An exoskeleton's corset closes over the belly, and this part covers the joint between its two wings and spreads the pull of two 38 mm belts. Heights are taken from the hip axis: the wings reach from −20 to 175 mm and almost meet in the middle at the smallest girth of 820 mm, the belts let the corset out to 1130 mm, the front is flat for 120 mm and then curves away at an outer radius of 90 mm, and the belts cross at 25 and 118 mm. It has to swing open with one wing so that a seated patient can be strapped in, and one is needed for each of 60 machines a year.

The pad is a 5 mm rectangle of polyester cloth with 13 mm corners, cut so that the edge seals itself and then set over a form. Flat, the smallest of its three sizes measures about 238 x 110 mm.

It follows the corset's 90 mm corners through 28 degrees on each side and runs on straight for 14 mm. The belts thus leave it over a soft edge, beyond the flat of the belly. In height it runs from 90 to 200 mm.

That keeps it above the thighs of a seated patient, which reach some 70 to 85 mm above the hip axis. A pad from −50 mm, which covers the wings down to their lower edge, would press its lowest 120 to 135 mm into thighs and groin, and the lower belt with it. The corset's designer is therefore asked for wings that run from 90 to 200 mm in front, with their upper edge at full height from the belts' seams on. The belts' designer is asked to move the lower belt from 25 to 170 mm, above the other one, and its buckle to the other side of the middle: one above the other, the 46 mm high buckles would stand 6 mm apart, too close for the fingers that squeeze them. Both changes must be settled before the pad is made: with the present wings it leaves the joint bare from −20 to 90 mm, and the present lower belt still presses into the groin, with no pad under it.

One quilting seam crosses the flat part at 144 mm. Once the lower belt is moved, the belts cover 99 to 137 and 151 to 189 mm, so it lies under neither. The pad is held on one wing only, which lets the corset open. A 50 x 90 mm patch of hook tape, sewn inside one end and 5 mm from its edge, holds it there, so that the sizes can be changed and the pad centred at each girth. The corset's designer is asked for loop tape on the outside of that wing, over its last 120 mm.

The three sizes are 238, 338 and 438 mm wide, with the flat part 100 and 200 mm longer in the larger two. At a girth of 1130 mm the wings stand about 310 mm apart, so 238 mm alone would leave at least 72 mm of the belly bare under the belts. The sizes serve girths up to 930, 1030 and 1130 mm, where each still laps 64 mm over both wings. Every machine gets all three, which makes 60 of each a year.

The model, in CadQuery, shows the smallest size; BELLY_LONGER makes the other two. The hook tape isn't modelled.

```python
"""Belly pad."""

import math
import cadquery as cq

CORSET_T = 5
CORSET_R = 90
CORSET_FLAT = 60
BELLY_LONGER = 0  # the smallest size; 100 and 200 make the other two
BELLY_FLAT = CORSET_FLAT + BELLY_LONGER / 2
BELLY_SPAN = (90, 200)  # above the thighs of a seated patient
BELLY_BELTS = (118, 170)
BELLY_WRAP = 28
BELLY_TIP = 14
SEAM_WIDE = 1.5
SEAM_DEEP = 0.25


def on_wrap(radius, angle, beyond=0):
    """Point (x, z) of the bend at an angle from the flat, or beyond it along the tangent."""
    a = math.radians(angle)
    return (
        BELLY_FLAT + radius * math.sin(a) + beyond * math.cos(a),
        -CORSET_R + radius * math.cos(a) - beyond * math.sin(a),
    )


inner, outer = CORSET_R, CORSET_R + CORSET_T

half = (
    cq.Workplane("XZ", origin=(0, BELLY_SPAN[0], 0))
    .moveTo(0, 0)
    .lineTo(BELLY_FLAT, 0)
    .threePointArc(on_wrap(inner, BELLY_WRAP / 2), on_wrap(inner, BELLY_WRAP))
    .lineTo(*on_wrap(inner, BELLY_WRAP, BELLY_TIP))
    .lineTo(*on_wrap(outer, BELLY_WRAP, BELLY_TIP))
    .lineTo(*on_wrap(outer, BELLY_WRAP))
    .threePointArc(on_wrap(outer, BELLY_WRAP / 2), (BELLY_FLAT, CORSET_T))
    .lineTo(0, CORSET_T)
    .close()
    .extrude(BELLY_SPAN[0] - BELLY_SPAN[1])
    .faces(">X")
    .edges("#Y")
    .fillet(13)
)

# between the belts
seam = cq.Workplane("XY", origin=(0, sum(BELLY_BELTS) / 2, CORSET_T)).box(
    2 * (BELLY_FLAT - 2), SEAM_WIDE, 2 * SEAM_DEEP
)

result = half.mirror("YZ", union=True).cut(seam)
```
